A welding cable and a gas hose, bundled 20 mm thick, hang in a loop beside a robot's elbow, and this part holds the loop's upper end clear of the housing. It is screwed to a flat upright rib by two M8 screws 30 mm apart on a level line; from their midpoint the rib supports it for about 55 mm towards the loop, and the housing's cover below stands out to 138 mm. The bundle sits in a bought plastic clamp, 50 mm long and 30 mm wide, with two M6 screws 33 mm apart on the same line. Allow 50 N in any direction for the swinging loop, in a dusty cell with spatter; 400 a year.

The clamp's middle is put 170 mm from the midpoint of the fixing screws. The 20 mm bundle then passes the cover, which ends at 138 mm, with 22 mm to spare.

A straight flat bar reaches that far without a bend or a weld. It is laser-cut from mild steel, 228 mm long and 30 mm wide like the clamp, and zinc-plated.

Its thickness of 6.35 mm comes from the clamp's screws: M6 threads tapped in the bar get six full turns, so no nuts are needed behind it. It is also strong enough. The worst pull is away from the rib, when the bar bends from the nearer M8 screw: 50 N × 155 mm on the 141 mm³ left beside its hole gives 55 MPa.

Two 9 mm holes take the M8 screws. The ends have 5 mm corners, so that they don't cut the hoses.

CAD program (CadQuery, mm):

```python
"""Hose arm."""

import math
import cadquery as cq

CLEARANCE = {3: 3.4, 4: 4.5, 5: 5.5, 6: 6.6, 8: 9, 10: 11, 16: 18}
HEAVY_SHEET = 6.35
HOSE_CLAMP = dict(bore=20, length=50, width=30, height=36, pitch=33)  # DIN 3015-1
HOSE_ARM_REACH = 170
HOSE_ARM_SCREWS = [(-15, 0), (15, 0)]


def polar(radius, angle):
    return radius * math.cos(math.radians(angle)), radius * math.sin(math.radians(angle))


def ring(circle, count, start=None):
    """A bolt circle; it straddles the x axis unless a start angle is given."""
    return [polar(circle / 2, (180 / count if start is None else start) + 360 * k / count) for k in range(count)]


HOSE_CLAMP_SCREWS = ring(HOSE_CLAMP["pitch"], 2, 0)

HOSE_ARM_THREADS = [(x - HOSE_ARM_REACH, y) for x, y in HOSE_CLAMP_SCREWS]

# It carries the cable and hose clear of the housing's cover. Drawn lying flat: z = 0 bears on the rib, and the loop is toward -x
bar = (
    cq.Workplane("XY")
    .box(HOSE_ARM_REACH + 58, HOSE_CLAMP["width"], HEAVY_SHEET, centered=(True, True, False))
    .edges("|Z")
    .fillet(5)
    .translate((-HOSE_ARM_REACH / 2, 0, 0))
)
bar = bar.cut(cq.Workplane("XY").pushPoints(HOSE_ARM_SCREWS).circle(CLEARANCE[8] / 2).extrude(HEAVY_SHEET))
bar = bar.cut(cq.Workplane("XY").pushPoints(HOSE_ARM_THREADS).circle(6 / 2).extrude(HEAVY_SHEET))

result = bar
```
